On the white cabinet of a disinfection robot, a dark panel covers most of the top and runs down over the rear shoulder. It is bonded into a recess 2.5 mm deep; from the axis of the mist pipe, the recess begins at x -140, is 270 mm wide with 20 mm front corners, and follows the rear shoulder (34 mm radius) down to 32 mm below the top. The rear wall under that shoulder leans in by 1° and would meet the flat top at x 174.4. A round island of 100 mm diameter stands flush through it on the axis, later covered by a 120 mm pipe foot, and a filler plug with a 54 mm flange lies flush at (30, 93). Expect spilt disinfectant and daily wiping, but no load beyond a hand. 500 a year.

The panel has to continue the cabinet's surface round a curved shoulder, which a flat sheet cannot do. I mould it in black ABS, which bonds well to a cabinet of the same plastic and needs no paint that disinfectant could lift.

It is 2.5 mm thick, the depth of the recess, so it ends flush. A gap of 0.3 mm runs round its edge and round the island, too narrow to catch a cloth. It is also too narrow for ordinary moulding tolerance: it leaves 0.6 mm over the width of 270 mm, where panel and recess may each be off by about 0.5 mm. The panel's mould must therefore be finished last, to the measured size of moulded cabinets. The filler's opening is 55 mm, half a millimetre clear of the plug's flange.

Slanting grooves, 3.5 mm wide at 12 mm pitch and 0.4 mm deep, break up the large flat face. A line frames the grooved field and another runs along its middle. The grooves stop outside the pipe foot and 2 mm short of the filler's opening, and 2.1 mm of wall remains under them.

The part in CadQuery (millimetres):

```python
"""Top panel. The mist pipe's axis is z, x points to the rear, and z = 0 is under the cabinet's feet, 368 below its top."""

from math import radians, tan
import cadquery as cq

CABINET_L = 360
CABINET_W = 350
LOW_SEAM = 45
SEAM = 149
CABINET_H = 368
SHOULDER_R = 34
DRAFT = 1
SLOPE = tan(radians(DRAFT))
NEST_PLAY = 0.3
PANEL_X0, PANEL_HALF, PANEL_R, PANEL_SKIRT, PANEL_T = -140, 135, 20, 32, 2.5
RIB_PITCH, RIB_W, RIB_DEEP, RIB_BORDER, RIB_MARGIN, RIB_LINE = 12, 3.5, 0.4, 8, 3, 2
ISLAND_D = 100
FILL_AT = (30, 93)
FILL_D = 44
FILL_RIM = 5
FLARE_D = 120


def rod(at, d, z0, z1):
    """An upright cylinder."""
    return cq.Workplane("XY", origin=(*at, z0)).circle(d / 2).extrude(z1 - z0)


def rounded(length, width, radius, z, height, at=(0, 0)):
    """An upright block with rounded corners."""
    return (
        cq.Workplane("XY", origin=(*at, z))
        .rect(length, width)
        .extrude(height)
        .edges("|Z")
        .fillet(radius)
    )


AXIS = (0, 0)


def half_length(z, inset=0):
    """Half the cabinet's length at a height; it is widest at the low seam."""
    return CABINET_L / 2 - abs(z - LOW_SEAM) * SLOPE - inset


def hood(inset, z0=SEAM):
    """The cabinet's profile above the seam, with round shoulders front and rear."""
    top = CABINET_H - inset
    a0, a1 = half_length(z0, inset), half_length(top, inset)
    return (
        cq.Workplane("XZ")
        .polyline([(-a0, z0), (a0, z0), (a1, top), (-a1, top)])
        .close()
        .extrude(CABINET_W, both=True)
        .faces(">Z")
        .edges("|Y")
        .fillet(SHOULDER_R - inset)
    )


def panel_field(grow, z0):
    """All that lies over the top panel's outline, above a height."""
    x0, half = PANEL_X0 - grow, PANEL_HALF + grow
    return rounded(2 * CABINET_L, 2 * half, PANEL_R + grow, z0, CABINET_H, (x0 + CABINET_L, 0))


RECESS_Z = CABINET_H - PANEL_T

low, reach, half, hole = CABINET_H - RIB_DEEP, -PANEL_X0 - RIB_BORDER, PANEL_HALF - RIB_MARGIN, FILL_D + 2 * FILL_RIM + 1
corner = PANEL_R - RIB_BORDER

panel = (
    hood(0)
    .intersect(panel_field(-NEST_PLAY, CABINET_H - PANEL_SKIRT + NEST_PLAY))
    .cut(hood(PANEL_T, SEAM - 10))
    .cut(rod(AXIS, ISLAND_D + 2 * NEST_PLAY, RECESS_Z, CABINET_H))
    .cut(rod(FILL_AT, hole, RECESS_Z, CABINET_H))
)

# a line runs round the grooved field
grooved = rounded(2 * reach, 2 * half, corner, low, RIB_DEEP)
border = grooved.cut(
    rounded(2 * (reach - RIB_LINE), 2 * (half - RIB_LINE), corner - RIB_LINE, low, RIB_DEEP)
)
# and one along its middle
middle = cq.Workplane("XY", origin=(0, 0, low)).rect(2 * reach, RIB_LINE).extrude(RIB_DEEP)
# slanting grooves
grooves = (
    cq.Workplane("XY", origin=(0, 0, low))
    .transformed(rotate=(0, 0, 45))
    .rarray(1, RIB_PITCH, 1, 31)
    .rect(2 * CABINET_L, RIB_W)
    .extrude(RIB_DEEP)
    .union(middle)
    .intersect(grooved)
    .union(border)
    .cut(rod(AXIS, FLARE_D + 1, low, CABINET_H))
    .cut(rod(FILL_AT, hole + 4, low, CABINET_H))
)

result = panel.cut(grooves)
```
